In a battery-powered cleaning robot the main fuse and the contactor sit one above the other. This part carries the main current from one to the other.

- Two M6 studs, 56 mm apart, with their seats in one plane. Both units are screwed on separately, so the distance can vary by ±0.5 mm.
- M6 nuts, 10 mm across flats and 5.2 mm high; the studs stand 11 mm above their seats.
- A cover leaves 44 mm of width, centred on the studs.
- Current: 40 A in service; the fuse is rated at 50 A. 25.6 V.
- Damp air with traces of detergent.
- One per robot, 1,500 a year.

Over 56 mm between studs in one plane, a flat bar is simpler than a cable with two crimped lugs and cannot be routed wrongly. Copper carries the current with little heat; nickel plating keeps the contact faces sound in damp air. Laser cutting needs no tool.

The bar is 74 × 16 mm and 1.9 mm thick. Beside a hole (16 - 6.8) × 1.9 = 17.5 mm² remain, so 50 A make 2.9 A/mm². Between the holes it loses about 0.08 W at 50 A.

The 6.8 mm holes give each M6 stud 0.4 mm all round, 0.8 mm over both, which covers the ±0.5 mm between the units. The width of 16 mm supports the whole nut and stays far inside the cover. The corners are rounded to 4 mm.

The model, in build123d:

```python
"""Bus bar. From the main fuse to the contactor."""

from math import asin, cos, degrees, hypot, radians, sin
from build123d import *

ABOVE = (0, 0, 1)
BELOW = (0, 0, -1)
LEFT = (-1, 0, 0)
RIGHT = (1, 0, 0)
BEHIND = (0, -1, 0)
HEAVY = 6.35
SHEET = 3.04
THIN = 1.9
FLANK_R, FLANK_Z, FLANK_CROWN = 278, 340, 4200  # widest radius of the upper flank, its height, its crown
BASE_TOP = 210  # top of the chassis plate
SPLIT_Z = 695
TANK_DECK_Z = SPLIT_Z - SHEET
DOCK_Y = -222  # rear face of the dock plate
REAR_CAMERA_Z = 602
CONSOLE_Z1 = 1043
SCREEN_Y = -16
WHEEL_D = 200
AXLE_Z = WHEEL_D / 2
RAIL_X = 172
RAIL_FACE = RAIL_X + HEAVY
LEG_X = 178
SHELF_Z = 470
SHELF_TOP = SHELF_Z + SHEET
BATTERY_Y = 5
MAST_Y = 581
LIDAR_Y = 494
LIDAR_Z = 969
CAMERA_ZS = (880, 790)
CAMERA_SPACER = 22
REAR_CAMERA_L = 60
SIDE_CAMERA_L = 36
SIDE_CAMERA_Y = 460
SIDE_CAMERA_Z = 760
DISC_X = 128
DISC_Y = 300
DECK_Z = 76
DECK_LIFT = 60
DECK_TOP = DECK_Z + HEAVY
SPRING_L = 29.5
LINK_L = 180
LINK_RISE = 60
LINK_Z = 175
LINK_ANGLE = degrees(asin(DECK_LIFT / 2 / LINK_L))
LINK_Y = DISC_Y + LINK_L * cos(radians(LINK_ANGLE))
FORK_DROP = 20
DECK_FORK_DROP = 25
CELL_H = 8
SEAT_T = 1.5
SPRING_Z = SHELF_Z - CELL_H - SPRING_L
PLUNGER_Z = SPRING_Z - SEAT_T
DECK_ROD = (0, (DISC_Y + LINK_Y) / 2, LINK_Z + LINK_RISE - DECK_LIFT / 4)
DECK_EYE = (0, DECK_ROD[1], PLUNGER_Z - DECK_FORK_DROP)
LIFT_EYE = (0, -178, SHELF_Z - FORK_DROP)
STANDPIPE = (-62, 215)
BLOWER_GAP = 10
RECOVERY_PROBE = (0, 40)
SOLUTION_PROBE = (-150, 565)
NOZZLE_Y, TEE_X = DISC_Y - 60, -50
FILTER_XS = (244, 192)
FILTER_Y = -12
FILTER_Z = 365
FILTER_STAND = 27
FUSE_X, FUSE_Y, RAIL_UNIT_Z = LEG_X + SHEET / 2, -117, 179
UNITS = {
    "Solution pump": ((-RAIL_FACE, 290, RAIL_UNIT_Z), 80, 46, 62),
    "Solenoid valve": ((-RAIL_FACE, 420, RAIL_UNIT_Z), 44, 36, 52),
    "Recycling pump": ((230, FILTER_Y, 545), 80, 46, 62),
    "Dosing pump": ((68, -167, SHELF_TOP), 62, 44, 56),
    "Traction driver": ((-62, 70, SHELF_TOP), 116, 84, 32),
    "Brush driver": ((-67, 345, SHELF_TOP), 104, 74, 32),
    "Contactor": ((FUSE_X, FUSE_Y, 376), 54, 40, 40),
    "Main fuse": ((FUSE_X, FUSE_Y, 290), 56, 24, 40),
    "Inertial unit": ((135, 60, SHELF_TOP), 40, 36, 20),
    "Computer": ((0, 512, SPLIT_Z), 150, 104, 56),
}
FACING = {"Solution pump": (LEFT, BEHIND), "Solenoid valve": (LEFT, BEHIND), "Recycling pump": (BEHIND, ABOVE), "Contactor": (RIGHT, BELOW), "Main fuse": (RIGHT, BELOW)}
STUD_X = 15
RING_T = THIN
SIDES = (-1, 1)


def at(point, z=(0, 0, 1), x=None):
    """A place with its z axis along z."""
    z = Vector(z).normalized()
    x = Vector(x if x is not None else (0, 1, 0) if abs(z.X) > 0.9 else (1, 0, 0))
    return Plane(Vector(point), x - z * x.dot(z), z).location


def flank(z, inset=0):
    """Radius of the upper flank at height z."""
    return FLANK_R - (z - FLANK_Z) ** 2 / (2 * FLANK_CROWN) - inset * hypot(1, (z - FLANK_Z) / FLANK_CROWN)


def on_flank(angle, z, inset=0):
    """A place on the round rear, its z pointing out; the angle runs from straight behind toward +x."""
    out = Vector(sin(radians(angle)), -cos(radians(angle)), 0)
    return at(out * flank(z, inset) + Vector(0, 0, z), out + Vector(0, 0, (z - FLANK_Z) / FLANK_CROWN), (-out.Y, out.X, 0))


def outline(corners):
    """A face through corners (x, y) or (x, y, radius)."""
    if sum(a[0] * b[1] - a[1] * b[0] for a, b in zip(corners, [*corners[1:], corners[0]])) < 0:
        corners = corners[::-1]
    with BuildSketch() as sketch:
        Polygon(*[c[:2] for c in corners], align=None)
        for radius in dict.fromkeys(c[2] for c in corners if len(c) > 2):
            vertices = sketch.vertices()
            fillet([min(vertices, key=lambda v: hypot(v.X - x, v.Y - y)) for x, y, *r in corners if r == [radius]], radius)
    return sketch.sketch


def up(points, z):
    return [at((x, y, z)) for x, y in points]


def down(points, z):
    return [at((x, y, z), (0, 0, -1)) for x, y in points]


def rearward(points, y):
    return [at((x, y, z), (0, -1, 0)) for x, z in points]


def raised(places, height):
    return [place * Pos(0, 0, height) for place in places]


def pairs(*points):
    return [(s * x, y) for x, y in points for s in SIDES]


def unit_place(name):
    return at(UNITS[name][0], *FACING.get(name, ()))


AXLES = [at((s * RAIL_FACE, 0, AXLE_Z), (s, 0, 0), (0, 1, 0)) for s in SIDES]
DISCS = pairs((DISC_X, DISC_Y))
REAR_CAMERA = at((0, -flank(REAR_CAMERA_Z), REAR_CAMERA_Z), BEHIND)
SIDE_CAMERAS = [Pos(0, SIDE_CAMERA_Y) * on_flank(s * 90, SIDE_CAMERA_Z) for s in SIDES]
DOCK_VALVE = (-36, 250)
EYES = [Location(DECK_EYE, (0, 0, 180)), Location(LIFT_EYE, (0, 0, -90))]
PLACES = {
    **{name: [unit_place(name)] for name in UNITS},
    "Traction motor": AXLES,
    "Brush motor": [Location((*disc, DECK_TOP), (0, 0, turn)) for disc, turn in zip(DISCS, (0, -90))],
    "Actuator": EYES[:1],
    "Squeegee actuator": EYES[1:],
    "Load cell": [Pos(0, DECK_EYE[1], SHELF_Z - CELL_H)],
    "Blower": [Pos(*STANDPIPE, TANK_DECK_Z - BLOWER_GAP)],
    "Solution probe": up([SOLUTION_PROBE], TANK_DECK_Z),
    "Recovery probe": down([RECOVERY_PROBE], SPLIT_Z),
    "Dock valve": rearward([DOCK_VALVE], DOCK_Y),
    **{name: [Pos(x, FILTER_Y - FILTER_STAND, FILTER_Z)] for name, x in zip(("Sediment filter", "Carbon filter"), FILTER_XS)},
    "Water tee": [Pos(TEE_X, NOZZLE_Y, DECK_TOP)],
    "Water nozzle": [at((s * DISC_X, NOZZLE_Y, DECK_TOP), x=(-s, 0, 0)) for s in SIDES],
    "Battery": [Pos(0, BATTERY_Y, BASE_TOP)],
    "Lidar": [Pos(0, LIDAR_Y, LIDAR_Z)],
    "Forward camera": [Pos(0, MAST_Y, CAMERA_ZS[0])],
    "Floor camera": [Pos(0, MAST_Y + CAMERA_SPACER, CAMERA_ZS[1])],
    "Rear camera": raised([REAR_CAMERA], -REAR_CAMERA_L),
    "Side camera": raised(SIDE_CAMERAS, -SIDE_CAMERA_L),
    "Touch screen": [Pos(0, SCREEN_Y, CONSOLE_Z1)],
}
SWITCH_STUDS = [PLACES[name][0] * Pos(s * STUD_X, 0, UNITS[name][3]) for name in ("Contactor", "Main fuse") for s in SIDES]


def plate(face, z, thickness, *holes):
    """A flat piece with rows of holes (diameter, points)."""
    with BuildPart() as flat:
        with BuildSketch(Plane.XY.offset(z)):
            add(face)
            for d, points in holes:
                with Locations(*points):
                    Circle(d / 2, mode=Mode.SUBTRACT)
        extrude(amount=thickness)
    return flat.part


span = (SWITCH_STUDS[2].position - SWITCH_STUDS[1].position).length

result = plate(outline([(-9, -8, 4), (span + 9, -8, 4), (span + 9, 8, 4), (-9, 8, 4)]), 0, RING_T, (6.8, [(0, 0), (span, 0)]))
```
